Thumb and finger set a divider by turning this part on an M4 × 0.7 screw. At the widest span a full turn moves the points 4.3 mm, and a fitter has to hit 0.1 mm, so give at least 0.8 mm of finger movement for that.

It pushes on a loose collar with a 4.3 mm bore and a 6.3 mm flat face. That face is 9 mm from the axis of a swivel post. The leg under the post has its upper face 4.25 mm below the screw's axis and its edge 4.5 mm from the post's axis; it swings up to 35.6° relative to the screw. Stay clear of it.

The storage pocket allows 9 mm above the screw's axis, and the screw has 10 mm of length to spare for this part. Thrust is usually about 12 N and at most 45 N. Hands are oily. Make 8,000 a year.

Finger movement fixes the diameter. A 13 mm rim gives 13π / 4.3 × 0.1 = 0.95 mm for 0.1 mm of span, and its 6.5 mm radius fits the pocket.

At that size the rim hangs below the leg's upper face. If it started at the collar, it would clear the swung leg by only about 0.2 mm. A hub 6.3 mm across and 3 mm long moves it out, and the clearance becomes more than 2 mm. The hub also keeps the rubbing face small, so friction takes little torque.

The rim is 2.5 mm wide, with a diamond knurl 0.15 mm deep for oily fingers and 0.3 mm chamfers beside it. A 0.8 mm radius joins it to the hub. The thread runs the full 5.5 mm, almost eight pitches. The nut is turned, knurled, drilled, tapped and parted from 11SMnPb30 bar, then blackened.

The part in CadQuery (millimetres):

```python
"""Nut. Thumb wheel with a knurled rim; its hub, at z = 0, bears on the loose collar."""

from math import pi, radians, tan
import cadquery as cq

THREAD = 4
NUT_D, NUT_RIM, HUB_D, HUB_L, HUB_R = 13, 2.5, 6.3, 3, 0.8
EDGE = 0.3  # chamfer of turned rims
KNURL_PITCH, KNURL_ANGLE, KNURL_DEPTH = 0.8, 30, 0.15  # DIN 82 RGV 0.8 diamond knurl
KNURL_FILL = 0.9  # of the pitch, which each hollow takes
NUT_L = HUB_L + NUT_RIM


def pyramid(base, apex):
    outlines = [base] + [[a, b, apex] for a, b in zip(base, base[1:] + base[:1])]
    faces = [cq.Face.makeFromWires(cq.Wire.makePolygon([cq.Vector(*p) for p in outline], close=True))
             for outline in outlines]
    return cq.Solid.makeSolid(cq.Shell.makeShell(faces))


def knurl(d, start, end):
    """The hollows of a diamond knurl on the diameter d, in staggered rows along z."""
    count, step = round(pi * d / KNURL_PITCH), KNURL_PITCH / 2 / tan(radians(KNURL_ANGLE))
    rows = int((end - start) / step) - 1
    wide, long = KNURL_FILL * KNURL_PITCH / 2, KNURL_FILL * step
    diamond = [(d / 2, wide, 0), (d / 2, 0, long), (d / 2, -wide, 0), (d / 2, 0, -long)]
    hollow = pyramid(diamond, (d / 2 - KNURL_DEPTH, 0, 0))
    return cq.Compound.makeCompound([
        hollow.moved(cq.Location(
            cq.Vector(0, 0, (start + end) / 2 + (row - (rows - 1) / 2) * step),
            cq.Vector(0, 0, 1),
            (k + row / 2) * 360 / count,
        ))
        for row in range(rows) for k in range(count)
    ])


bore, hub, rim = THREAD / 2, HUB_D / 2, NUT_D / 2
nut = (
    cq.Workplane("XZ")
    .moveTo(bore, 0)
    .lineTo(hub - EDGE, 0)
    .lineTo(hub, EDGE)
    .lineTo(hub, HUB_L - HUB_R)
    .tangentArcPoint((HUB_R, HUB_R))
    .lineTo(rim - EDGE, HUB_L)
    .lineTo(rim, HUB_L + EDGE)
    .lineTo(rim, NUT_L - EDGE)
    .lineTo(rim - EDGE, NUT_L)
    .lineTo(bore, NUT_L)
    .close()
    .revolve(360, (0, 0, 0), (0, 1, 0))
    .cut(cq.Workplane(obj=knurl(NUT_D, HUB_L, NUT_L)))
)

result = nut
```
